A strap of flat webbing, 25 mm wide and up to 3 mm thick, is sewn round the far side of this swivelling eye on a dog-leash clip. Zero is the swivel axis at the face toward the clip's frame.
- It turns endlessly on a 5 mm pin, between 8.6 mm steel washers that bear at 0 and at 5.5 mm. The frame begins 0.8 mm below zero.
- The pin's end stands up to 11.6 mm, and the strap must clear it.
- The strap pulls with up to 4 kN against the washer at 5.5 mm; 1 kN comes now and then.
- Room: 40 mm wide and 35 mm high.
- It is used outdoors, in gold, and every gram counts.
- 100,000 are needed a year.

The strap is sewn on, so the eye can be a closed loop with no joint. Stainless steel would weigh 2.8 times as much, so I forge it in 7075-T6, punch out the window and anodise it gold.

The sides stand 25.9 mm apart for the 25 mm webbing. The strap bar's inner face lies at 17.45 mm, which leaves 5.9 mm above the pin's end.

The bar is 4.7 mm wide and 5.2 mm thick. At the pin it swells to 9 mm thick, since a 5.1 mm hole there leaves only 1.95 mm each side. Both washer seats are cut flat after forging, 5.5 mm apart and at most 5.7 mm wide across the bar, and nothing reaches below zero, so the eye clears the frame all round.

The hub remains the weak place. I estimate that it breaks at about 4.5 kN with the webbing lying flat, a thin margin that pull tests must confirm.

The part in CadQuery (millimetres):

```python
"""Eye."""

from math import cos, radians, tan
import cadquery as cq

DRAFT = tan(radians(5))
PIVOT_HOLE = 5.1
EYE_PATH = [(0, 2.75), (7.5, 2.8), (11.8, 3.9), (14.7, 9), (15.3, 14.6), (13.6, 17.9), (7.5, 19.4), (0, 19.8)]
EYE_HUB, EYE_BAR = (6, 9, 1.2), (4.7, 5.2, 1.8)         # width, thickness, corner radius
EYE_SWELL = (18, 12, 12)                                # lengths over which each falls from the hub's to the bar's
EYE_HUB_L, EYE_SEAT_W, EYE_SEAT_R = 5.5, 9, 3


def eye_forging():
    """A loop of oval bar that swells toward the pin."""
    points = EYE_PATH + [(-x, y) for x, y in EYE_PATH[-2:0:-1]]
    path = cq.Edge.makeSpline([cq.Vector(x, y, 0) for x, y in points], periodic=True)
    length = path.Length()
    sections = []
    for u in [k / 48 for k in range(-2, 27)]:
        w, h, r = (bar + (hub - bar) * cos(radians(90 * min(u * length / swell, 1))) ** 2 for hub, bar, swell in zip(EYE_HUB, EYE_BAR, EYE_SWELL))
        along = path.tangentAt(u % 1)
        plane = cq.Plane(path.positionAt(u % 1), cq.Vector(0, 0, 1).cross(along), along)
        top = w / 2 - DRAFT * h / 2
        corners = [(w / 2, 0), (top, h / 2), (-top, h / 2), (-w / 2, 0), (-top, -h / 2), (top, -h / 2)]
        section = cq.Face.makeFromWires(cq.Wire.makePolygon([cq.Vector(x, y, 0) for x, y in corners], close=True))
        section = section.fillet2D(r, [v for v in section.Vertices() if abs(v.Y) > 1])
        sections.append(section.outerWire().moved(cq.Location(plane)))
    # one half, cut flat at the pin's axis
    half = cq.Workplane(obj=cq.Solid.makeLoft(sections)).intersect(
        cq.Workplane().box(40, 40, 40, centered=(False, False, True))
    )
    return half.mirror("YZ", union=True)


seat = (
    cq.Workplane(origin=(0, EYE_HUB_L + 4, 0))
    .box(EYE_SEAT_W + 2 * EYE_SEAT_R, 8, 2 * EYE_HUB[1])
    .edges("|Z")
    .fillet(EYE_SEAT_R)
)
pivot_hole = cq.Workplane("XZ").circle(PIVOT_HOLE / 2).extrude(-(EYE_HUB_L + 1))

result = eye_forging().cut(seat).cut(pivot_hole)
```
